- Job: passes the push of a hand lever's cam through a housing wall to a stack of disc springs, and keeps water out there.
- Datum: the wall's outer face is 0; inward is negative.
- The shut cam bears at +0.2, over a width of up to 15 mm.
- The springs' top washer, 10 mm across with a 5.3 bore, lies at -6.3. When the lever opens, the springs lift everything by 0.8.
- A 5 mm pull rod runs through the middle and moves a little along it.
- The wall's bore is 16.5 mm from -3.5 to -1.1, then flares to 17.2 at the face.
- Force: 750 N, some thousand operations.
- Rain and jets outside, IP56; dry inside.
- Needed: 3,000 a year.

Two leak paths have to be closed, round the washer and along the rod, in a height of 6.5 mm.

The piece is turned from stainless 303 and blackened. Its head is 16.3 mm across and 4 mm high, 0.1 clear of the bore all round. A 9 mm stem lands on the 10 mm spring washer.

A groove 15 mm across and 1.3 wide takes a 15 × 1 O-ring. In the 16.5 bore the 1 mm cord is squeezed to 0.75. The groove's middle lies at -2.2. When the springs lift it by 0.8 the ring is at -1.4, still below the flare that starts at -1.1, so opening the lever doesn't break the seal.

The 0.75 holds only while the washer stands in the middle, and nothing but the ring keeps it there. The rod has 0.25 of play in its own holes and 0.05 in the washer, and the cam drags the head sideways as it shuts. A head of 16 would be 0.25 clear: with it against the bore, the gap opposite would be 0.75 + 0.25 = 1.0, so the cord wouldn't be squeezed at all and a jet could get past. That is why the head is 16.3 across: the gap is 0.75 + 0.1 = 0.85 at most, and the cord keeps 0.15 of squeeze.

At the foot a recess of 6.6 × 1.3 holds a 5 × 1 O-ring on the rod, squeezed to 0.8. The spring washer closes it from below, so no second groove is needed inside the washer's 5.1 bore.

The 0.8 too holds only while the rod stands in the middle of that bore. In a bore of 5.3, like the spring washer's, the rod could lie 0.15 to one side: the gap opposite would be 0.8 + 0.15 = 0.95, and the 0.05 of squeeze left would be less than the cord's own tolerance, so water could get in along the rod. In the 5.1 bore the rod has 0.05 of play, the gap is 0.85 at most, and this cord keeps 0.15 of squeeze as well.

CAD program (CadQuery, mm):

```python
"""Cam washer. Z points out of the housing, and the wall's outer face lies at Z = 20."""

import math
import cadquery as cq

BAR_T = 12
BAR_SEAT = 0.03
JAW_T = 4
LEVER_Z = 28
CAM_R = 7
CAM_THROW = 0.8
CAM_PAST = 10
WASHER_D, WASHER_HEAD, WASHER_STEM = 16.3, 4, 9  # the head is 0.1 clear of the wall's bore, so that its O-ring stays squeezed all round
ROD_SEAL = (6.6, 1.3)  # the seat of the O-ring on the rod
DISC_FITTED = 0.85
DISC_WASHER = (5.3, 10, 1)
WASHER_GROOVE, GROOVE_LAND = (15, 1.3), 0.9  # across and wide, for an O-ring 15 x 1, which stays under the lead-in when the lever is open
JAW_FACE = BAR_T / 2 + BAR_SEAT
WASHER_TOP = LEVER_Z - CAM_R - CAM_THROW * math.cos(math.radians(CAM_PAST))
GROOVE_Z = WASHER_TOP - WASHER_HEAD + GROOVE_LAND + WASHER_GROOVE[1] / 2
DISC_Z = JAW_FACE + JAW_T + DISC_WASHER[2]
WASHER_FOOT = DISC_Z + 2 * DISC_FITTED + DISC_WASHER[2]
WASHER_BORE = 2 * 2.55  # its bore is 0.05 clear of the rod, for the same reason


def make_cam_washer():
    stem = (
        cq.Workplane("XY", origin=(0, 0, WASHER_FOOT))
        .circle(WASHER_STEM / 2)
        .extrude(WASHER_TOP - WASHER_HEAD - WASHER_FOOT)
        .faces("<Z")
        .edges()
        .chamfer(0.3)
    )
    head = (
        cq.Workplane("XY", origin=(0, 0, WASHER_TOP - WASHER_HEAD))
        .circle(WASHER_D / 2)
        .extrude(WASHER_HEAD)
        .edges("%CIRCLE")
        .chamfer(0.3)
    )
    groove = (
        cq.Workplane("XY", origin=(0, 0, GROOVE_Z))
        .circle(WASHER_D)
        .circle(WASHER_GROOVE[0] / 2)
        .extrude(WASHER_GROOVE[1] / 2, both=True)
    )
    return (
        head.union(stem)
        .cut(groove)
        .faces("<Z")
        .workplane(origin=(0, 0, WASHER_FOOT))
        .cboreHole(WASHER_BORE, *ROD_SEAL)
    )


result = make_cam_washer()
```
